- One of two equal gears on a common hub. A rack drives them, and they tilt a pane of glass.
- Datum: middle of the hub. A chain runs there, and needs 23 mm to each side. The nose's side plates stand at 40 mm, and a bush flange takes the last 2.5 mm before them.
- Hub ends: hexagons 46 mm across flats, from 23 to 37.5 mm.
- Rack: module 6, 20 degrees, reference line 86 mm from the hub's axis. It must move 1.47 mm for each degree of turn, with about 0.6 mm of backlash, half of which is already cut into the rack.
- Both gears must mesh with the one straight rack at once and share its load.
- Load: 25 kN of rack force on the pair, slow, often held for minutes.
- Open to dust and rain, greased by hand.
- 240 a year.

A travel of 1.47 mm per degree means an 84 mm pitch radius, so module 6 gives 28 teeth. The rack's line lies 2 mm further out, so I shift the profile by 2 mm, which also thickens the roots. The tip radius is 92 mm.

The width is all there is, 14.5 mm. Each gear takes 12.5 kN: over 14.5 x 6 mm that is 144 MPa before the tooth's form factor, and I estimate 400 at the root. That asks for case-hardened 16MnCr5.

The blank is laser-cut, its 46.1 mm hexagon broached, and the teeth hobbed two gears at a time on a hexagon arbor, so that a pair matches. A tooth stands over each of two opposite corners of the hexagon. Since 28 teeth don't divide by six, a gear fitted on a neighbouring corner would be a third of a tooth out; these corners show which way it goes. Both faces are ground after hardening.

The model, in CadQuery:

```python
"""Gear, from z = 0 up; on the hub it lies from 23 to 37.5 mm to either side of the middle."""

import math
import cadquery as cq

FLANGE = 2
INNER = (80, 6)
NOSE_Y = INNER[0] / 2
HUB_L = 2 * (NOSE_Y - FLANGE) - 1  # the hub's length: between the bush flanges and the side plates it has 1 mm of play in all
MODULE = 6
GEAR_TEETH = 28
BACKLASH = 0.3
HEX = 46
GEAR_SHIFT = 2  # the profile is moved out this far, to the rack's line; the roots are thicker for it
CHAIN_ROOM = 23
GEAR_T = HUB_L / 2 - CHAIN_ROOM
GEAR_R = MODULE * GEAR_TEETH / 2
GEAR_TIP = GEAR_R + GEAR_SHIFT + MODULE


def polar(radius, angle):
    return (radius * math.cos(math.radians(angle)), radius * math.sin(math.radians(angle)))


def hexagon(across, height):
    return cq.Workplane("XY").polygon(6, across / math.cos(math.radians(30))).extrude(height)


base, tip, root = GEAR_R * math.cos(math.radians(20)), GEAR_TIP, GEAR_R + GEAR_SHIFT - 1.25 * MODULE
thickness = math.pi * MODULE / 2 + 2 * GEAR_SHIFT * math.tan(math.radians(20)) - BACKLASH
involute = lambda r: math.degrees(math.sqrt(r * r / base ** 2 - 1) - math.acos(base / r)) if r > base else 0
half = lambda r: math.degrees(thickness / 2 / GEAR_R) + involute(GEAR_R) - involute(r)
radii, step = [root + (tip - root) * k / 5 for k in range(6)], 360 / GEAR_TEETH

profile = cq.Workplane("XY").moveTo(*polar(root, -half(root)))
for angle in (k * step for k in range(GEAR_TEETH)):
    profile = (
        profile
        .spline([polar(r, angle - half(r)) for r in radii[1:]], includeCurrent=True)
        .threePointArc(polar(tip, angle), polar(tip, angle + half(tip)))
        .spline([polar(r, angle + half(r)) for r in radii[-2::-1]], includeCurrent=True)
        .threePointArc(polar(root, angle + step / 2), polar(root, angle + step - half(root)))
    )

result = profile.close().extrude(GEAR_T).cut(hexagon(HEX + 0.1, GEAR_T))
```
